Inside each leg of a walking toy, this part keeps the foot flat while the leg swings 5 degrees each way. It turns on a fixed 3 mm steel rod in the body and on a 2 mm steel pin in the foot. The pin lies 71 mm below the rod and 2.5 mm ahead of it, and the distance must match the leg's, 71.04 mm. Sideways, from the toy's middle, the rod's free end, with a 0.6 mm chamfer, is at 19.5 mm, and the thigh's inner face is at 12.6 mm with a window there 5.56 mm wide and 7.36 mm high. The foot's slot is 2.3 mm wide, centred at 29.5 mm, with 2.7 mm of depth below the pin. If the toy's load rests on the heel's roller, the part is pressed with 57 N. The rod is found blind when the leg is fitted. 200,000 a year are needed.

Pressed with 57 N over 71 mm, this is a strut, and buckling sets its size. In the plane of the swing both ends are free to turn. A bar 4.2 mm deep and 3.2 mm wide has I = 3.2 x 4.2^3/12 = 19.8 mm4. In acetal, with 2,800 N/mm2, it buckles at 9.87 x 2,800 x 19.8/71^2 = 108 N, nearly twice the load. The slant described below adds bending that this leaves out, so the part is to be tested under load. Moulded acetal also runs on both pins without bushes.

The two ends are in different planes, so the bar slants outward from 18.2 to 29.5 mm. To keep it from twisting, the upper eye is a hub 7 mm long and 5.2 mm across. At the thigh's window, draft leaves the hub 5.08 mm across and the window 7.36 mm high, so it can stray 1.14 mm up or down. Its 0.6 mm lead-in, the rod's chamfer and the bore's play together catch 1.23 mm, so the rod finds the bore. A hub 5 mm across could stray 1.24 mm, and the rod could snag on its end. In the window's width, the hub keeps 0.24 mm on each side.

Lower down the bar thins to 1.9 mm and ends in an eye 2 mm thick and 4.8 mm across, which enters the foot's slot with 0.15 mm on each side. Both bores are 0.06 mm over the steel, because play here tilts the foot.

The model, in CadQuery:

```python
"""Levelling link. About its upper eye: x = 0 lies 21.5 mm out from the toy's middle, x points outward and z up along the link. It buckles at about 110 N in the plane of the swing."""

import math
import cadquery as cq

SHAFT = 2  # steel shafts and pins
CLOSE = 0.06
LEAD_IN, WIDE_LEAD_IN = 0.3, 0.6  # chamfers of bores and shaft ends; the wide one where they meet unseen
HIP = (-1, 85)
ANKLE = (-3.5, 14)
THIGH_X = 21.5
FOOT_X = 29.5
LINK_OFFSET = 9.5  # levelling links behind hips and ankles
LINK_ROD_D, LINK_EYE, LINK_HUB, LINK_BAR = 3, 5.2, (12.8, 19.8), (3.2, 4.2)  # the eye's width keeps its bore within the rod's reach in the thigh's window; the hub's ends, out from the toy's middle; the bar's section


def turned(profile, at):
    """A profile (distance along x, r) turned about the x direction."""
    return cq.Workplane("XY", origin=at).polyline(profile).close().revolve(360, (0, 0), (1, 0))


def bore(at, d, length, mouth=LEAD_IN, far=None):
    """A hole with a lead-in at its mouth; "far" is the chamfer at the other end of one that goes through."""
    r = d / 2
    end = [(length, r), (length, 0)] if far is None else [(length - far, r), (length + 0.2, r + far + 0.2), (length + 0.2, 0)]
    return turned([(-0.2, 0), (-0.2, r + mouth + 0.2), (mouth, r), *end], at)


link_top, link_foot = (HIP[0] + LINK_OFFSET, HIP[1]), (ANKLE[0] + LINK_OFFSET, ANKLE[1])
link_length = math.dist(link_top, link_foot)
LINK_SLANT = [(LINK_HUB[1] - LINK_BAR[0] / 2 - THIGH_X, -3), (FOOT_X - THIGH_X, 6 - link_length)]  # x, z of the bar's ends

((top, high), (out, low)), half, wide = LINK_SLANT, LINK_BAR[0] / 2, LINK_BAR[1] / 2
centre = [(top, 0, half - 0.1), (top, high, half), (out, low, half), (out, 3 - link_length, 0.95), (out, -link_length, 0.95)]
hub_length = LINK_HUB[1] - LINK_HUB[0]
hub_start = (LINK_HUB[0] - THIGH_X, 0, 0)
foot_start = (out - 1, 0, -link_length)

bar = (
    cq.Workplane("XZ")
    .polyline([(x + s * t, z) for s in (1, -1) for x, z, t in centre[::s]])
    .close()
    .extrude(wide, both=True)
)
hub = turned(
    [(0, 0), (0, LINK_EYE / 2 - hub_length * math.tan(math.radians(0.5))), (hub_length, LINK_EYE / 2), (hub_length, 0)],
    hub_start,
)
foot = cq.Workplane("YZ", origin=foot_start).circle(4.8 / 2).extrude(2)

result = (
    bar.union(hub)
    .union(foot)
    .cut(bore(hub_start, LINK_ROD_D + CLOSE, 8, WIDE_LEAD_IN))
    .cut(bore(foot_start, SHAFT + CLOSE, 2, far=LEAD_IN))
)
```
